Design the underside of a side-mounted motor's enclosure. Along is from the slide body's middle, across from its centre plane, height from the mounting face, which the part must not touch.

- Above it: the motor's underside at 2.5 high, a bracket at 2.0.
- Body ledge: side face 34 across, M3 threads at 134 and 145 along, 7.25 high.
- Front cover: its outer wall's inner face is 139.5 across and needs an M3 thread behind it at 19 along, 32.5 high. Up to 97 along, its inner lip comes down to 46.5 high at 46.5 across.
- End plates at −31.5 and 183 along, with M3 screws 9 high: at 79 and 99 across on the first, 65 and 131 on the second. Their threads belong to this part.
- A long key must pass the first end at 65 and 115 across, 8 high, to reach the motor screws.
- 300 a year.

Only 2 mm is free under the bracket. A 1.5 mm sheet with its underside 0.5 mm above the mounting face uses exactly that, and leaves 0.5 mm below the motor. The rest is folded up from the same blank of DC01, with five bends.

Up to 97 mm along, the inner edge rises as a wall to 46 mm, just short of the cover's lip, and closes the motor's inner side. From 98 mm on, an 11 mm lip lies against the body's ledge and takes the two screws. On the outer edge a stay, 30 mm wide and 38 mm high, brings a clinch nut up behind the cover's wall, so the long wall is also held away from the bracket.

Tabs at both ends hold the end plates' clinch nuts. The one at the first end spans only 74 to 104 mm across, which leaves the key's path free on both sides.

The blank is laser-cut, folded and painted.

The model, in CadQuery:

```python
"""Back plate."""

import cadquery as cq

CLEAR = {2: 2.2, 2.5: 2.9, 3: 3.4, 4: 4.5, 5: 5.5}
BODY_H = 64
BASE_W, LEDGE_Z = 68, (4.5, 10)
BASE_CLEARANCE = 0.5  # the motor and its cover stand clear of the face that the body is bolted to
MOTOR_Z = BODY_H / 2 + BASE_CLEARANCE
SHEET_T = 1.5
TAB_R = 2.5
COVER_X, COVER_L = -33, 217.5
COVER_START, COVER_END = COVER_X + SHEET_T, COVER_X + COVER_L - SHEET_T
COVER_TOP, COVER_FRONT, COVER_BACK = 141, BODY_H + BASE_CLEARANCE, BASE_CLEARANCE
BACK_LOW = BASE_W / 2
RELIEF_X, RELIEF_Y = 98, 46.5
RELIEF_LIP = 18
BACK_LIP = 11
BEND_RELIEF = 0.8
TAB_W, CLINCH_HOLE = 13, 4.2
TAB_MARGIN = 5
FAR_END_SCREWS = [(y, COVER_BACK + 8.5) for y in (79, 99)]  # the rear pair leaves the way to the motor screws free
DRIVE_END_SCREWS = [(y, COVER_BACK + 8.5) for y in (65, 131)]
STAY_SCREW, STAY_W, STAY_L = (19, MOTOR_Z), 30, 38
BACK_FLOOR, BACK_TOP = COVER_FRONT - RELIEF_LIP - 0.5, COVER_TOP - SHEET_T - 0.3
BRACKET_TOP = COVER_TOP - SHEET_T
BACK_SCREWS = [(x, sum(LEDGE_Z) / 2) for x in (134, 145)]


def span(first, second, z, height):
    """A block between two pairs of limits, standing on z."""
    (a0, a1), (b0, b1) = first, second
    return cq.Workplane(origin=(a0, b0, z)).box(a1 - a0, b1 - b0, height, centered=False)


def bent(plane, root, edge, top):
    """The section of a sheet that runs from root to edge and is bent square there, up to top."""
    way = 1 if root > edge else -1
    return (
        plane.moveTo(root, COVER_BACK)
        .lineTo(edge + way * TAB_R, COVER_BACK)
        .tangentArcPoint((edge, COVER_BACK + TAB_R), relative=False)
        .lineTo(edge, top)
        .lineTo(edge + way * SHEET_T, top)
        .lineTo(edge + way * SHEET_T, COVER_BACK + TAB_R)
        .tangentArcPoint((edge + way * TAB_R, COVER_BACK + SHEET_T), relative=False)
        .lineTo(root, COVER_BACK + SHEET_T)
        .close()
    )


low_root, top_root = RELIEF_Y + TAB_R + BEND_RELIEF, BRACKET_TOP - TAB_R - BEND_RELIEF
stay = (STAY_SCREW[0] - STAY_W / 2, STAY_SCREW[0] + STAY_W / 2)
folds = [(low_root, RELIEF_Y, BACK_FLOOR, COVER_START, RELIEF_X - BEND_RELIEF),
         (low_root, BACK_LOW, COVER_BACK + BACK_LIP, RELIEF_X, COVER_END),
         (top_root, BRACKET_TOP, COVER_BACK + STAY_L, *stay)]

part = span((COVER_START, COVER_END), (low_root, BACK_TOP), COVER_BACK, SHEET_T).cut(
    span((stay[0] - BEND_RELIEF, stay[1] + BEND_RELIEF), (top_root, COVER_TOP), COVER_BACK - SHEET_T, 2 * SHEET_T)
)
for root, edge, top, start, end in folds:
    part = part.union(bent(cq.Workplane("YZ", origin=(start, 0, 0)), root, edge, top).extrude(end - start))

# a tab for two clinch nuts, folded inward from each end
for x, way, screws in ((COVER_START, 1, FAR_END_SCREWS), (COVER_END, -1, DRIVE_END_SCREWS)):
    root = x + way * (TAB_R + BEND_RELIEF)
    low, high = screws[0][0] - TAB_MARGIN, screws[1][0] + TAB_MARGIN
    notch = span(sorted((x, root)), (low - BEND_RELIEF, high + BEND_RELIEF), COVER_BACK - SHEET_T, 2 * SHEET_T)
    tab = bent(cq.Workplane("XZ", origin=(0, low, 0)), root, x, COVER_BACK + TAB_W).extrude(low - high)
    nuts = (
        cq.Workplane("YZ", origin=(x, 0, 0))
        .pushPoints(screws)
        .circle(CLINCH_HOLE / 2)
        .extrude(way * SHEET_T)
    )
    part = part.cut(notch).union(tab).cut(nuts)

stay_hole = (
    cq.Workplane("XZ", origin=(0, BRACKET_TOP, 0))
    .pushPoints([STAY_SCREW])
    .circle(CLINCH_HOLE / 2)
    .extrude(SHEET_T)
)
back_holes = (
    cq.Workplane("XZ", origin=(0, BACK_LOW, 0))
    .pushPoints(BACK_SCREWS)
    .circle(CLEAR[3] / 2)
    .extrude(-SHEET_T)
)

result = part.cut(stay_hole).cut(back_holes)
```
